An optical readhead looks up at a turning glass scale, and this part hangs it under the stage's base. Heights are from the mounting face; x and y are from the stage's axis.

- Readhead: 20.5 x 12.7 x 8.4 mm, its upright corners rounded to 1.5 mm, 5 g, centred at (0, −54.5), underside at z 8. Two M2 threads, 5 mm deep, in its underside at x ±6.5. Its cable leaves toward the axis.
- Base: ceiling at z 12 with M3 threads at (±16.5, −53). Between them a window, 25 mm wide, lets the readhead through.
- A shim of 0.3 to 1 mm, nominally 0.5, goes between this part and the ceiling.
- The chamber's wall stands at radius 62; a cover closes it at z 2.7.
- The readhead must move 0.5 mm each way along y for setting, and then stay put.
- Everything is fitted and set from below.
- 150 a year.

The readhead weighs 5 g, so this part is about position, not strength. It is a cradle with a wing on each side, milled from 6061. The cradle's floor lies at z 8 and the wings' tops at z 11.5, so the readhead's height depends on two faces cut from above in one set-up, plus the shim.

The floor is 2.5 mm thick, with two 2.4 mm holes for the M2 screws. Their heads end at z 3.5, 0.8 mm above the cover. The cradle is 21.5 mm wide inside and open at front and back: the readhead drops in with 0.5 mm a side, and its cable runs out toward the axis.

The wings are 3 mm thick. Their slots are 3.4 mm wide with 1 mm between end centres, which gives the 0.5 mm of travel each way. Outward, a chamber wall at radius 62 leaves nothing to spare: at full travel the readhead's rounded corners stand 0.01 mm off it, and the screws' play in slots and holes, 0.2 mm in each, can take them 0.4 mm further, to radius 62.4. The bracket can't cure that, so I ask the base's designer to relieve the wall and the window's outer edge behind the readhead, from radius 62 to 62.5, 25 mm wide and from the cover up through the window. That leaves 0.5 mm at full travel, and still clears the corners with all the play taken up; without it the outward travel isn't assured. The bracket's own corners stay within radius 62, so the relief need be no wider than the window. The wings' undersides are cut from below, to seat washers across the slots. Inside a closed chamber the bare, tumbled metal needs no plating.

CAD program (OpenSCAD, mm):

```openscad
/*
Readhead bracket. A cradle with two slotted wings.

Heights are from the mounting face; x = y = 0 here lies at (0, -53) from the stage's axis.
*/

$fn = 96;

CLEAR_2 = 2.4;
CLEAR_3 = 3.4;
HEAD_Y = -54.5;
HEAD_Z = 8;
HEAD_SCREW_X = 6.5;
BRACKET_Y = -53;
BRACKET_W = 9;
BRACKET_LONG = 40;
BRACKET_Z = 5.5;
WING_Z = 8.5;
WING_TOP = 11.5;
CRADLE_IN = 21.5;
CRADLE_OUT = 25.5;
BRACKET_SCREW_X = 16.5;
BRACKET_PLAY = 1;
HEAD_HOLES = [for (s = [-1, 1]) [s * HEAD_SCREW_X, HEAD_Y]];
CRADLE_HOLES = [for (p = HEAD_HOLES) [p.x, p.y - BRACKET_Y]];
eps = 0.01;

// A box centred on x = y = 0, between two heights.
module block(long, wide, bottom, top) {
    translate([-long / 2, -wide / 2, bottom])
        cube([long, wide, top - bottom]);
}

// Holes down into a face at height z.
module drill(z, points, d, deep) {
    for (p = points)
        translate([p.x, p.y, z - deep - eps])
            cylinder(d = d, h = deep + 2 * eps);
}

module bracket_slots() {
    for (x = [-BRACKET_SCREW_X, BRACKET_SCREW_X])
        hull()
            for (y = [-BRACKET_PLAY / 2, BRACKET_PLAY / 2])
                translate([x, y])
                    circle(d = CLEAR_3);
}

module bracket() {
    difference() {
        union() {
            block(BRACKET_LONG, BRACKET_W, WING_Z, WING_TOP);
            block(CRADLE_OUT, BRACKET_W, BRACKET_Z, WING_TOP);
        }
        block(CRADLE_IN, BRACKET_W + 2 * eps, HEAD_Z, WING_TOP + eps);
        drill(HEAD_Z, CRADLE_HOLES, CLEAR_2, HEAD_Z - BRACKET_Z);
        translate([0, 0, WING_Z - eps])
            linear_extrude(WING_TOP - WING_Z + 2 * eps)
                bracket_slots();
    }
}

bracket();
```
